- Carries the electrical units on the side wall of a mill's control cabinet. 60 a year.
- Datum: a point on the units' mounting face, 35 off the 2 mm steel wall; x towards the cabinet's front, y up.
- Free wall round it: 180 to the rear, 300 up, 330 down.
- Units, all with M5 x 10 screws and feet 5 thick:
  - inverter, 3.8 kg, 170 deep, at (55, 110), holes 120 x 244 apart;
  - main breaker at (-85, 130), holes 116 apart upright;
  - contactor at (-85, -50), control breaker at (-10, -185), safety relay at (45, -185) and 24 V supply at (112, -185), holes 100 apart upright;
  - earth bar at (60, -80), holes 112 apart across.
- Earth: two M6 x 16 weld studs on the mounting face, at (-115, -185) for the supply's earth alone and at (-60, -185) for the wire to the earth bar.
- About 6 kg in all, with some shaking from the mill.
- Units are changed from the front; nobody can get behind.

Nobody can hold a nut behind it, so the tray itself must take the threads. That sets the thickness: 5 mm of S235 gives an M5 screw six threads, and a 10 mm screw through a 5 mm foot just fills them.

The shape is a shallow channel, 300 wide and 520 high, with legs of 35 folded back along top and bottom. The legs set the mounting face at its distance and stiffen it against the inverter's overhang. Their edges are welded to the cabinet wall, which is too thin to carry the units on its own screws.

The face reaches 150 to each side and 260 up and down, so the sixteen holes lie within it. The highest are at 232 and the lowest at -235, clear of the bends, which have an inside radius of 5.

It is laser cut, folded twice, drilled and tapped, and powder coated after welding. The two earth studs are bought and not drawn; they are welded on before the coating and masked, since powder under a lug would insulate the earth.

CAD program (OpenSCAD, mm):

```openscad
// Mounting tray.

$fn = 96;

WALL = 5;
TRAY_W = 300;
TRAY_H = 520;
TRAY_LEG = 35;
INVERTER_AT = [55, 110];
BREAKER_AT = [-85, 130];
CONTACTOR_AT = [-85, -50];
EARTH_BAR_AT = [60, -80];
CONTROL_AT = [-10, -185];
RELAY_AT = [45, -185];
SUPPLY_AT = [112, -185];
INVERTER_SCREWS = [for (i = [-1, 1], j = [-1, 1]) [i * 60, j * 122]];
BREAKER_SCREWS = [[0, -58], [0, 58]];
UNIT_SCREWS = [[0, -50], [0, 50]];
EARTH_BAR_SCREWS = [[-56, 0], [56, 0]];
TRAY_UNITS = [
    [INVERTER_AT, INVERTER_SCREWS],
    [BREAKER_AT, BREAKER_SCREWS],
    [CONTACTOR_AT, UNIT_SCREWS],
    [CONTROL_AT, UNIT_SCREWS],
    [RELAY_AT, UNIT_SCREWS],
    [SUPPLY_AT, UNIT_SCREWS],
    [EARTH_BAR_AT, EARTH_BAR_SCREWS]
];
TRAY_SCREWS = [for (unit = TRAY_UNITS, hole = unit[1]) unit[0] + hole];
eps = 0.01;

// Rectangle standing on y = 0, with its top corners rounded
module section(width, height, r, below = 0) {
    hull() {
        translate([-width / 2, -below])
            square([width, height - r + below]);
        for (side = [-1, 1])
            translate([side * (width / 2 - r), height - r])
                circle(r = r);
    }
}

module inside() {
    section(TRAY_H - 2 * WALL, TRAY_LEG - WALL, WALL, below = eps);
}

module tray() {
    difference() {
        translate([-TRAY_W / 2, 0, -TRAY_LEG])
            rotate([90, 0, 90])
                linear_extrude(height = TRAY_W)
                    difference() {
                        section(TRAY_H, TRAY_LEG, 2 * WALL);
                        inside();
                    }
        for (at = TRAY_SCREWS)
            translate([at[0], at[1], -WALL - eps])
                cylinder(h = WALL + 2 * eps, r = 2.5);  // M5
    }
}

tray();
```
